- Lets the operator lean a soldering iron by hand from upright to 25 degrees, then clamp it.
- Datum: the pivot, a horizontal axis running front to back. With the iron upright, its tip is 50 mm left of the pivot and 126 mm below; leaning brings the tip to the right.
- Behind: the flat face of a holder bar with three M3 threads in a vertical line, 9.5 mm apart, the middle one on the pivot. The arm slides on this face.
- In front: a clamp plate of 15 mm radius, through which the three screws pass.
- Left: the iron's bracket, a steel strip 3 mm thick and 30 mm high. Its end must sit square, 18 mm left of the pivot, with its back 6.5 mm in front of the bar's face. Three M3 x 8 screws hold it, through holes in a vertical line 5 mm from that end, 9.5 mm apart, the middle one level with the pivot.
- The tip is pushed up with at most 10 N.
- Indoors; 300 a year.

The arm is a flat lever that turns between bar and clamp plate. It is milled from aluminium 6061 plate, with rebate, slots and holes in one set-up, and anodised gold.

The middle screw is the pivot, in a 3.2 mm hole. The outer two run in arc slots of 9.5 mm radius, 25 degrees long. The slots' ends are the stops, so upright is found again without measuring.

The tip load turns the arm with 10 x 50 = 500 N mm. Two outer screws and two rubbing faces hold it if each screw pulls 500 / (4 x 0.15 x 9.5) = 88 N, which is easy for M3.

The arm is 8 mm thick. At its left end a rebate 10 mm wide and 1.5 mm deep takes the bracket, and its shoulder keeps the bracket square. The 6.5 mm left there takes three M3 threads; the screws must end inside it, as the arm's back slides on the bar.

CAD program (FreeCAD, mm):

```python
"""Angle arm, as it stands with the iron upright.

x runs to the right, y backward and z up. The pivot lies at x = -7, z = -80, and the bar's face at y = -9.
"""

import math

import FreeCAD as App
import Part
from FreeCAD import Vector

BAR_D = 18
PIVOT = (-7, -80)
ARM_R = 15
ARM_T = 8
ARC_R = 9.5
TILT = 25
ARM_LAP_X = (-35, -25)
ARM_REBATE = 1.5
ARM_SLOT_W = 3.2


def row(count, pitch, middle=0):
    return [middle + (k - (count - 1) / 2) * pitch for k in range(count)]


ARM_LAP_Y = -BAR_D / 2 - ARM_T + ARM_REBATE
ARM_SCREWS = [Vector(sum(ARM_LAP_X) / 2, ARM_LAP_Y, z) for z in row(3, ARC_R, PIVOT[1])]


def around_pivot(radius, angle, along=0):
    """A point of the arm's back face about the pivot, moved along the tangent."""
    a = math.radians(angle)
    return Vector(
        PIVOT[0] + radius * math.cos(a) - along * math.sin(a),
        -BAR_D / 2,
        PIVOT[1] + radius * math.sin(a) + along * math.cos(a),
    )


def prism(curves):
    """The closed outline, extruded forward through the arm's thickness."""
    wire = Part.Wire([curve.toShape() for curve in curves])
    return Part.Face(wire).extrude(Vector(0, -ARM_T, 0))


def arc_slot(start, end):
    """A round-ended slot along the arc between two angles."""
    half = ARM_SLOT_W / 2
    inner, outer = ARC_R - half, ARC_R + half
    middle = (start + end) / 2
    return prism([
        Part.Arc(around_pivot(outer, start), around_pivot(outer, middle), around_pivot(outer, end)),
        Part.Arc(around_pivot(outer, end), around_pivot(ARC_R, end, half), around_pivot(inner, end)),
        Part.Arc(around_pivot(inner, end), around_pivot(inner, middle), around_pivot(inner, start)),
        Part.Arc(around_pivot(inner, start), around_pivot(ARC_R, start, -half), around_pivot(outer, start)),
    ])


def drill(places, d, depth):
    """Holes straight back from each place. Through threads are drawn so, at their major diameter."""
    return [Part.makeCylinder(d / 2, depth, place, Vector(0, 1, 0)) for place in places]


bottom = around_pivot(ARM_R, -90)
top = around_pivot(ARM_R, 90)
end_bottom = Vector(ARM_LAP_X[0], bottom.y, bottom.z)
end_top = Vector(ARM_LAP_X[0], top.y, top.z)
arm = prism([
    Part.LineSegment(end_bottom, bottom),
    Part.Arc(bottom, around_pivot(ARM_R, 0), top),
    Part.LineSegment(top, end_top),
    Part.LineSegment(end_top, end_bottom),
])

cuts = [Part.makeCylinder(ARM_SLOT_W / 2, ARM_T, around_pivot(0, 0), Vector(0, -1, 0))]
for angle in (90, 270):
    cuts.append(arc_slot(angle - TILT, angle))

# rebate, whose shoulder squares the iron's bracket
cuts.append(Part.makeBox(
    ARM_LAP_X[1] - ARM_LAP_X[0], ARM_REBATE, 2 * ARM_R,
    Vector(ARM_LAP_X[0], ARM_LAP_Y - ARM_REBATE, PIVOT[1] - ARM_R),
))
cuts += drill(ARM_SCREWS, 3, ARM_T)

for tool in cuts:
    arm = arm.cut(tool)

result = arm.removeSplitter()
Part.show(result)
```
